- This is the 148 mm side of a mitred frame, 200 mm long, on top of a small display stand.
- Datum: x from mid-length, y inward from the outer face, z up from the leg tops.
- Rosewood long rails meet it on 45 degree planes from the corners. Section: 23.5 wide, 13 high, the top falling from y = 14 on an arc to z = 5.5 at the outer face, brow R4.
- Their tenons enter along y: 6.4 (x) x 3.4 (z), edges R1.5, centred at x = ±53.7, z = 7.75, ending at y = 8. A square-edged root beside each reaches x = ±59.4 and y = 14.6.
- Leg tenons: 5.7 (x) x 3.4, round-ended, 6.5 high, centred at x = ±61.8, y = 5.7. Leg haunches: R8 about x = ±53, z = -6.
- Panel tongue: z = 6 to 9.4, edge at y = 19.7.
- It carries 100 N down at mid-length.
- Quantity: 4,000 a year.

Two tenons enter each end of this rail at overlapping heights, so the mortises must be kept apart in plan. The mitre mortise is 6.5 x 3.5 mm with its floor at y = 7.5, and it lies 1.95 mm along the rail from the leg's mortise, which is 5.8 x 3.5 x 7 mm.

The rail is rosewood, grain lengthwise. The mitre mortises are cut from the inner edge while the strip is still square and easy to hold. Their 1.55 mm corners let a stock 3 mm cutter finish them. A shallower pocket, down to y = 13.1, widens each mouth for the tenon's root. Its rounded end lies beyond the root, so the square edges fit.

The panel's groove, 3.5 mm high and 4.5 mm deep, runs straight from end to end. It can, because at the ends it only opens into the mortises. The rail is then routed from below, with an underside that follows the leg haunches up to z = 2, and crowned from above.

The model, in CadQuery:

```python
"""Short rail."""

import math

import cadquery as cq

LENGTH, WIDTH, HEIGHT = 200, 148, 93
EDGE_R = 2  # on the legs' edges, along the rails and up the mitres
HAUNCH_R = 8  # where a rail's underside curves into a leg
RAIL_W, RAIL_H = 23.5, 13
CROWN_W, CROWN_H, BROW_R = 14, 7.5, 4  # the top slopes away to a brow, over an upright band that runs on into the legs
RELIEF = 2  # of a rail's underside between the legs; the joint with the leg lies so much lower
LIP, GROOVE_W, GROOVE_DEPTH = 3.5, 3.5, 4.5  # the panel's groove and the lip above it
PLAY = 0.1  # comes off each tenon and the panel's tongue
MITRE_MORTISE_W, MITRE_MORTISE_FLOOR = 6.5, 7.5  # in a short rail, in line with the groove
TENON_R, TENON_ROOT = 1.5, 2.5  # a long rail's tenon has round edges, and a square root along the mitre
LEG_MORTISE_L, LEG_MORTISE_W, LEG_MORTISE_DEPTH = 5.8, 3.5, 7  # under each end of each rail
LEG_MORTISE_ALONG, LEG_MORTISE_ACROSS = 12.2, 5.7  # insets of its middle, which leave 2 of wood to the mitre and the crown
LEG_W = 13
GROOVE_Z = RAIL_H - LIP - GROOVE_W / 2
TENON_W = MITRE_MORTISE_W - PLAY
TENON_Y, ROOT_END = RAIL_W - TENON_W / 2, RAIL_W - TENON_W - TENON_ROOT
MITRE_MORTISES = [(MITRE_MORTISE_FLOOR, TENON_Y), (ROOT_END - TENON_R, ROOT_END + TENON_R)]  # (floor, middle) of the mortise and of its mouth
MORTISE_R = TENON_R + PLAY / 2


def leg_mortises(length):
    return [(side * (length / 2 - LEG_MORTISE_ALONG), LEG_MORTISE_ACROSS) for side in (-1, 1)]


def frame_outline(workplane):
    """The frame's edge from the side: x is the inset and y the height above the legs."""
    crown_r = (CROWN_W**2 + CROWN_H**2) / (2 * CROWN_H)
    # From the crown's centre to the brow's
    dx = BROW_R - CROWN_W
    dy = math.sqrt((crown_r - BROW_R) ** 2 - dx**2)
    reach = crown_r / (crown_r - BROW_R)
    crown_y = RAIL_H - crown_r
    return (
        workplane.moveTo(0, 0)
        .lineTo(LENGTH, 0)
        .lineTo(LENGTH, RAIL_H)
        .lineTo(CROWN_W, RAIL_H)
        .tangentArcPoint((CROWN_W + dx * reach, crown_y + dy * reach), relative=False)
        .tangentArcPoint((0, crown_y + dy), relative=False)
        .close()
    )


def mitred_rail(length):
    """What all four rails share. z = 0 lies on the legs, y = 0 is the outer face, and y runs inward."""
    # The crowned edge and its softened corners
    end = frame_outline(cq.Workplane("XZ", origin=(-length / 2, 0, 0))).extrude(-2 * RAIL_W)
    rail = (
        frame_outline(cq.Workplane("YZ"))
        .extrude(-length / 2)
        .intersect(end)
        .edges("%ELLIPSE")
        .fillet(EDGE_R)
        .mirror("YZ", union=True)
    )
    # The arch between the legs
    arch = (
        cq.Workplane("XZ")
        .center(0, RELIEF - HEIGHT / 2)
        .rect(length - 2 * LEG_W, HEIGHT)
        .extrude(-RAIL_W)
        .edges("|Y")
        .fillet(HAUNCH_R)
    )
    rail = (
        rail.cut(arch)
        .edges("|X")
        .edges(cq.selectors.NearestToPointSelector((0, 0, RELIEF)))
        .fillet(EDGE_R)
    )
    # The mitres
    mitres = (
        cq.Workplane("XY")
        .polyline([
            (-length / 2, 0),
            (length / 2, 0),
            (length / 2 - RAIL_W, RAIL_W),
            (-length / 2 + RAIL_W, RAIL_W),
        ])
        .close()
        .extrude(RAIL_H)
    )
    # A closed mortise for each leg
    mortises = (
        cq.Workplane("XY")
        .pushPoints(leg_mortises(length))
        .slot2D(LEG_MORTISE_L, LEG_MORTISE_W)
        .extrude(LEG_MORTISE_DEPTH)
    )
    return rail.intersect(mitres).cut(mortises)


rail = mitred_rail(WIDTH)

# A blind mortise in each mitre, closed all round; its mouth is widened for the tenon's root
for floor, inset in MITRE_MORTISES:
    rail = rail.cut(
        cq.Workplane("XZ", origin=(0, floor, GROOVE_Z))
        .pushPoints([(inset - WIDTH / 2, 0), (WIDTH / 2 - inset, 0)])
        .rect(MITRE_MORTISE_W, GROOVE_W)
        .extrude(-RAIL_W)
        .edges("|Y")
        .fillet(MORTISE_R)
    )

# The panel's groove
rail = rail.cut(
    cq.Workplane("XY", origin=(0, RAIL_W, GROOVE_Z)).box(WIDTH, 2 * GROOVE_DEPTH, GROOVE_W)
)

result = rail
```
